An ROV of 135 kg noses up to steelwork, and a rubber bumper protects each half of its bow. This strip lies along the bumper's front and meets the steel first.

- The bumper is 38 mm high. Between its rounded edges, 24 mm of its front is flat.
- Seen from above, that front runs straight for 109 mm, then bends away through 55° at a radius of 87 mm.
- At the straight end the bumper has a dome that stands 20 mm off the float behind it. The bumper's own front stands 12 mm off, and the strip must not stand out beyond the dome.
- Sea water, sunlight and scraping.
- 60 a year, half of them for each side of the bow.

EPDM stands sun and sea water, and compression moulding suits a short curved strip at 60 a year with a simple tool.

The back is 24 mm high, exactly the bumper's flat, so the whole width is bonded and no lip hangs over the rounded edges. The strip is 8 mm thick. That brings its front to 20 mm, level with the dome, which shields the strip's end from being peeled off by something sliding along the bow.

It follows the bumper's line: 109 mm straight, then 55° round the nose, moulded to the curve so that the bond isn't under constant tension. Toward the front it narrows to 20 mm, with its corners rounded to 8 mm, so that edges of steelwork slide over it.

Top and bottom are alike. Turned over, the same strip fits the other side, and one mould is enough.

CAD program (FreeCAD, mm):

```python
"""Bumper insert, drawn in its place on the port bow: x = 0 is the ROV's midline, the float's front lies at y = -535, and z = 0 is the strip's mid-height."""

import FreeCAD as App
import Part
from FreeCAD import Vector
from math import acos, sin, tan

DOWN = Vector(0, 0, -1)
UP = Vector(0, 0, 1)
PORT = Vector(1, 0, 0)
STARBOARD = Vector(-1, 0, 0)
FORE = Vector(0, -1, 0)
NOSE_Y = -535
FLOAT_SLOT_X = 66
NOSE_R = 75
BUMPER_T = 12
BUMPER_END_X = 250
BUMPER_WRAP = 55
INSERT_H = 24
INSERT_T = 8


def outline(points):
    """A face inside the points (x, y); a third number rounds that corner."""
    corners = [Vector(p[0], p[1], 0) for p in points]
    bends = []
    for k, point in enumerate(points):
        here, radius = corners[k], point[2] if len(point) > 2 else 0
        if not radius:
            bends.append([here])
            continue
        back = (corners[k - 1] - here).normalize()
        on = (corners[(k + 1) % len(points)] - here).normalize()
        half = acos(max(-1, min(1, back.dot(on)))) / 2
        leg = radius / tan(half)
        bends.append([here + back * leg, here + (back + on).normalize() * (radius / sin(half) - radius), here + on * leg])
    edges = []
    for bend, following in zip(bends, bends[1:] + bends[:1]):
        if len(bend) == 3:
            edges.append(Part.Arc(*bend).toShape())
        if (following[0] - bend[-1]).Length > 1e-6:
            edges.append(Part.LineSegment(bend[-1], following[0]).toShape())
    return Part.Face(Part.Wire(edges))


def bumper_strip(section):
    """Runs along the port nose: from the outer end straight inward, then round the nose. The section is (forward, up)."""
    corner = Vector(FLOAT_SLOT_X + NOSE_R, NOSE_Y, 0)
    face = outline(section)
    face.Placement = App.Placement(corner, App.Rotation(FORE, UP, STARBOARD))
    straight = face.extrude(PORT * (BUMPER_END_X - corner.x))
    wrap = face.revolve(corner + Vector(0, NOSE_R, 0), DOWN, BUMPER_WRAP)
    return straight.fuse(wrap).removeSplitter()


def make_bumper_insert():
    front = BUMPER_T + INSERT_T
    return bumper_strip([(BUMPER_T, -INSERT_H / 2), (front, -INSERT_H / 2 + 2, 8), (front, INSERT_H / 2 - 2, 8), (BUMPER_T, INSERT_H / 2)])


result = make_bumper_insert()
Part.show(result)
```
